Design the rotating hub that carries a wheel of a 200 kg field robot. Distances are outboard from the arm's outer face.
- Bearing: double-row, 30 × 55 × 32, from 88 to 120 mm. The hub must hold its inner ring.
- Drive: gearbox shaft with spline DIN 5480, 20 × 1.25 × 14, reaching to 109.5 mm. It gives 175 Nm at peak and may carry no wheel load.
- Shaft seal 40 × 52 × 7, from 124 to 131 mm.
- Wheel: seat at 149 mm, four M10 studs with knurls for 11 mm holes on a 110 mm circle, centre hole 56 mm, tyre radius 241 mm, tyre's middle plane at 96 mm.
- Loads: 981 N upright and 602 N sideways at the ground.
- Behind it, screws on 70 and 104 mm circles, four each at the same angles, must be reachable with the hub fitted.
- Mud; 20 a year.

Stub axle and flange are one piece of 42CrMo4, so no joint lies between the bearing and the wheel's seat. It is turned from bar, since 20 a year don't pay for a forging die.

From the arm outward come an M30 × 1.5 thread for a lock nut, a ground 30 mm seat and a 40 mm land. The nut clamps the inner ring against the land, which also carries the seal. The land is induction-hardened to 55 HRC and ground, or grit under the seal's lip would groove it: quenched and tempered, this steel has only about 30 HRC. The hardened band runs from 123 to 134 mm, clear of the corners at both ends of the land, because the steel beside such a band is left in tension. Where the 22 mm bore passes the end of the seat, the wheel loads bend it by 602 × 0.241 + 981 × 0.024 = 169 Nm, or 90 MPa. The corner between seat and land has a radius of 0.6 mm there, since a sharp one would invite a fatigue crack and can't be ground. It must stay smaller than the radius on the bearing's inner ring, or the ring wouldn't reach the land.

The spline is broached right through, because the bore beyond it is wider than its teeth. About 33 mm engages: at peak torque, 36 MPa if all teeth share.

The flange is 136 × 8 mm, with a 55.8 mm pilot for the wheel. A plug closes the 22 mm bore at the pilot's end, or mud would get round the seal to the spline. Four 32 mm windows on a 90 mm circle, between the studs, let a key reach both rings of screws.

The model, in CadQuery:

```python
"""Hub for the two wheels at the robot's near end. Those at its far end need a longer one, as their arms lie further inboard."""

import math
import cadquery as cq

sin = lambda degrees: math.sin(math.radians(degrees))
cos = lambda degrees: math.cos(math.radians(degrees))
tan = lambda degrees: math.tan(math.radians(degrees))
ENDS = (-1, 1)  # near, far
EDGE = 0.5
ARM_T, ARM_GAP, ARM_STAGGER = 10, 84, 13  # the far arm's plates lie inboard of the near arm's
ARM_W = ARM_GAP + 2 * ARM_T
ARM_FACE = {-1: 292, 1: 292 - ARM_STAGGER}
GEARBOX_REACH = 121.5
GEARBOX_SHAFT_L = 40
GEARBOX_MID = -ARM_W / 2
GEARBOX_FACE = GEARBOX_MID + GEARBOX_REACH
SPLINE_D = 20
SPLINE_MODULE = 1.25
SPLINE_TEETH = 14
SPLINE_BORE = SPLINE_D - 2 * SPLINE_MODULE
SPLINE_ROOT = SPLINE_BORE - 0.4
BEARING_BORE = 30
BEARING_B = 32
BEARING_AT = 88
BEARING_TO = BEARING_AT + BEARING_B
INNER_SEAT_D = BEARING_BORE + 0.01
SEAT_FILLET = 0.6  # smaller than the radius on the bearing's inner ring
SEAL_BORE = 40  # this land is induction-hardened to 55 HRC from 123 to 134, and ground
HUB_FLANGE_D, HUB_FLANGE, HUB_FACE, HUB_PILOT, PILOT_L, PILOT_PLAY, HUB_FILLET = 136, 8, 149, 56, 6, 0.2, 4
HUB_REACH = {end: ARM_FACE[-1] - ARM_FACE[end] for end in ENDS}  # the far hubs are longer by the stagger, so that both tracks are equal
HUB_RELIEF_D = 27.7
HUB_RELIEF = 3
HUB_FROM, HUB_SEAT, HUB_TO = BEARING_AT - 13, BEARING_AT + 1, HUB_FACE + PILOT_L
SPLINE_TO, HUB_BORE = GEARBOX_FACE + GEARBOX_SHAFT_L, 22
HUB_WINDOW, HUB_WINDOW_PCD = 32, 90  # a key reaches the screws of gearbox and housing through them
STUD_PCD = 110
STUD_HOLE = 11


def ring_of(pcd, count=4, start=45):
    return [(pcd / 2 * cos(start + k * 360 / count), pcd / 2 * sin(start + k * 360 / count)) for k in range(count)]


def circle_at(radius, z):
    """Picks the circular edges of this radius at this height."""
    return lambda e: e.geomType() == "CIRCLE" and abs(e.radius() - radius) < 0.01 and abs(e.Center().z - z) < 0.01


def spline_outline(root, tip, play=0):
    """The corners of the wheel spline's teeth between two diameters. The involute flanks are drawn straight"""
    middle = (SPLINE_D - SPLINE_MODULE) / 2
    half = lambda r: math.pi * middle / SPLINE_TEETH / 2 - (r - middle) * tan(30) + play
    tooth = [(d / 2, way * half(d / 2)) for d, way in ((root, -1), (tip, -1), (tip, 1), (root, 1))]
    return [(x * cos(a) - y * sin(a), x * sin(a) + y * cos(a)) for a in (k * 360 / SPLINE_TEETH for k in range(SPLINE_TEETH)) for x, y in tooth]


reach = HUB_REACH[-1]

seat, relief, land, f, pilot = INNER_SEAT_D / 2, HUB_RELIEF_D / 2, SEAL_BORE / 2, HUB_FLANGE_D / 2, (HUB_PILOT - PILOT_PLAY) / 2
major, b, core, face, tip = BEARING_BORE / 2, HUB_BORE / 2, SPLINE_BORE / 2, HUB_FACE + reach, HUB_TO + reach
back = face - HUB_FLANGE

# Half the section: radius, height.
section = [(core + 1.5, HUB_FROM), (major - 1, HUB_FROM), (major, HUB_FROM + 1), (major, HUB_SEAT - HUB_RELIEF), (relief, HUB_SEAT - HUB_RELIEF), (relief, HUB_SEAT),
           (seat, HUB_SEAT), (seat, BEARING_TO), (land - 0.7, BEARING_TO), (land, BEARING_TO + 1.5), (land, back), (f - 1, back), (f, back + 1),
           (f, face - 1), (f - 1, face), (pilot, face), (pilot, tip - 1), (pilot - 1, tip),
           (b + EDGE, tip), (b, tip - EDGE), (b, SPLINE_TO), (core, SPLINE_TO), (core, HUB_FROM + 1.5)]

piece = cq.Workplane("XZ").polyline(section).close().revolve(360, (0, 0, 0), (0, 1, 0))
piece = piece.edges().filter(circle_at(land, back)).fillet(HUB_FILLET)
piece = piece.edges().filter(circle_at(seat, BEARING_TO)).fillet(SEAT_FILLET)

studs = cq.Workplane("XY").pushPoints(ring_of(STUD_PCD)).circle(STUD_HOLE / 2).extrude(tip)
windows = cq.Workplane("XY").pushPoints(ring_of(HUB_WINDOW_PCD, start=0)).circle(HUB_WINDOW / 2).extrude(tip)
spline = cq.Workplane("XY").polyline(spline_outline(SPLINE_ROOT, SPLINE_D)).close().extrude(tip)

result = piece.cut(studs).cut(windows).cut(spline)
```
